A satellite antenna with a compass has to sit behind a drone, away from its heavy currents. It is a round puck, 75 mm across and 45 g, stuck down with a 30 × 20 mm foam pad, and its centre lies 208 mm behind the machine's centre. The frame plate that carries it ends 121 mm behind the centre and has three M3 screws to offer: two at 112 mm, 11.5 mm either side of the centreline, and one on the centreline at 115 mm. People will knock the puck, so allow 50 N on it, up or down. It must not disturb the compass. Sixty a year.

Aluminium doesn't disturb a compass, and a flat arm can be laser-cut with no bends, so I use 6061-T6 sheet. The arm tapers from 42 mm wide at the screws to 25.4 mm at the neck, following the bending moment, and ends in a 40 mm round pad that holds the whole foam pad.

Two holes, 15.5 and 13 mm, take out some mass. The larger one makes the weakest section, 73 mm from the puck's centre: 50 N × 73 mm = 3.65 N m on a net width of 21.7 mm. At 3 mm thick that is 112 MPa, or 170 MPa if the knock lands on the puck's far rim. In 2 mm sheet the latter would be about 380 MPa, well over the yield of 6061-T6, so the arm is 3 mm.

The screw holes are 3.5 mm, which gives a laser-cut M3 hole enough play for three screws to line up.

The model, in FreeCAD:

```python
"""GPS bracket."""

import math

import FreeCAD as App
import Part
from FreeCAD import Vector

CUT_PLAY = 0.5  # in laser-cut holes
END_POST_Y = 115
GPS_Y = 208
ARM_T, ARM_ROOT_Y, ARM_ROOT_W, ARM_NECK_W, ARM_PAD_D, ARM_SCREW = 3, 107.5, 43, 24, 40, (11.5, 112)  # 3 thick bears a knock of 50 N on the puck
ARM_HOLES = [(135, 15.5), (160, 13)]
ARM_BOLTS = [(side * ARM_SCREW[0], -ARM_SCREW[1]) for side in (1, -1)]

neck_y = -GPS_Y + ARM_PAD_D / 4

# where the arm's slanted sides meet the round pad
slope = (ARM_ROOT_W - ARM_NECK_W) / 2 / (-ARM_ROOT_Y - neck_y)
a = 1 + slope**2
b = slope * ARM_NECK_W / 2 + ARM_PAD_D / 4
c = (ARM_NECK_W / 2)**2 + (ARM_PAD_D / 4)**2 - (ARM_PAD_D / 2)**2
rise = (-b + math.sqrt(b**2 - a * c)) / a
joint_x, joint_y = ARM_NECK_W / 2 + slope * rise, neck_y + rise

right = Vector(joint_x, joint_y, 0)
left = Vector(-joint_x, joint_y, 0)
arm = Part.makePolygon([right, Vector(ARM_ROOT_W / 2, -ARM_ROOT_Y, 0), Vector(-ARM_ROOT_W / 2, -ARM_ROOT_Y, 0), left])
pad = Part.Arc(left, Vector(0, -GPS_Y - ARM_PAD_D / 2, 0), right).toShape()
outline = Part.Face(Part.Wire(arm.Edges + [pad]))

bracket = outline.extrude(Vector(0, 0, ARM_T))
bracket = bracket.makeFillet(2, [e for e in bracket.Edges if e.BoundBox.ZLength > ARM_T / 2])

holes = [Part.makeCylinder(d / 2, ARM_T + 2, Vector(0, -y, -1)) for y, d in ARM_HOLES]
for x, y in ARM_BOLTS + [(0, -END_POST_Y)]:
    holes.append(Part.makeCylinder((3 + CUT_PLAY) / 2, ARM_T + 2, Vector(x, y, -1)))
bracket = bracket.cut(holes)

result = bracket
Part.show(result)
```
